- Job: hold the roots of two quadcopter arms, left and right, down on the floor plate. The arms are 6 mm thick and meet at the middle line.
- Datum: middle of the four motors; this describes the rear pair, and the front pair is the same turned by 180 degrees.
- Each arm is held by two M3 screws from below, at (±20, 27) and (±10, 35).
- The outer screws end at this piece and need a thread there. The inner ones go on into roof supports, 6 mm across, which stand on it.
- Load: 29 N up at each motor, which pries at the root and puts about 430 N on an arm's two screws.
- A circuit board lies at the same height in front. Its edge is at y 26.5 with corners at x ±12, radius 1.5.
- Motor wires pass over the top, so it should be thin.

With two in each aircraft, 6,000 are needed a year.

The arms try to lift, so this plate has to spread the pull of four screws over both roots. One piece across both sides also keeps the left and right arms level with each other, and holds its place when one arm is taken out.

It is routed from 2 mm carbon-epoxy sheet, thin enough for the wires to pass over. The laminate itself can't hold a thread, so the outer holes are 4.2 mm for press nuts set in from above. The screws then pull the nuts' flanges down onto the plate. The inner holes are 3.2 mm, clear for the screws that run on into the roof supports.

The plate is about 52 mm wide and covers the roots out past the outer screws. Its front edge slants back towards the middle, because the circuit board lies at the same height. The slant passes the board's corner with 1 mm to spare.

CAD program (CadQuery, mm):

```python
"""Clamp plate."""

import cadquery as cq

CLAMP_T = 2
M3_CLEAR = 3.2
PRESS_NUT_HOLE = 4.2
MID_POST = (10, 35)
ARM_NUT = (20, 27)
CLAMP_HALF = [(7.5, 31, 4), (20, 20, 4), (27, 27.5, 4), (23.5, 34.5, 4), (14.5, 41.5, 4), (7, 41, 3), (4, 38.8, 3)]


def flipped(corners):
    return [(-x, y, r) for x, y, r in corners]


def both_sides(half):
    return half + flipped(half)[::-1]


def pair(x, y):
    return [(x, y), (-x, y)]


corners = both_sides(CLAMP_HALF)
plate = cq.Workplane("XY").polyline([(x, y) for x, y, _ in corners]).close().extrude(CLAMP_T)
for x, y, r in corners:
    plate = plate.edges(cq.selectors.NearestToPointSelector((x, y, CLAMP_T / 2))).fillet(r)

result = (
    plate.faces(">Z")
    .workplane(origin=(0, 0, 0))
    .pushPoints(pair(*MID_POST))
    .hole(M3_CLEAR)
    .pushPoints(pair(*ARM_NUT))
    .hole(PRESS_NUT_HOLE)
)
```
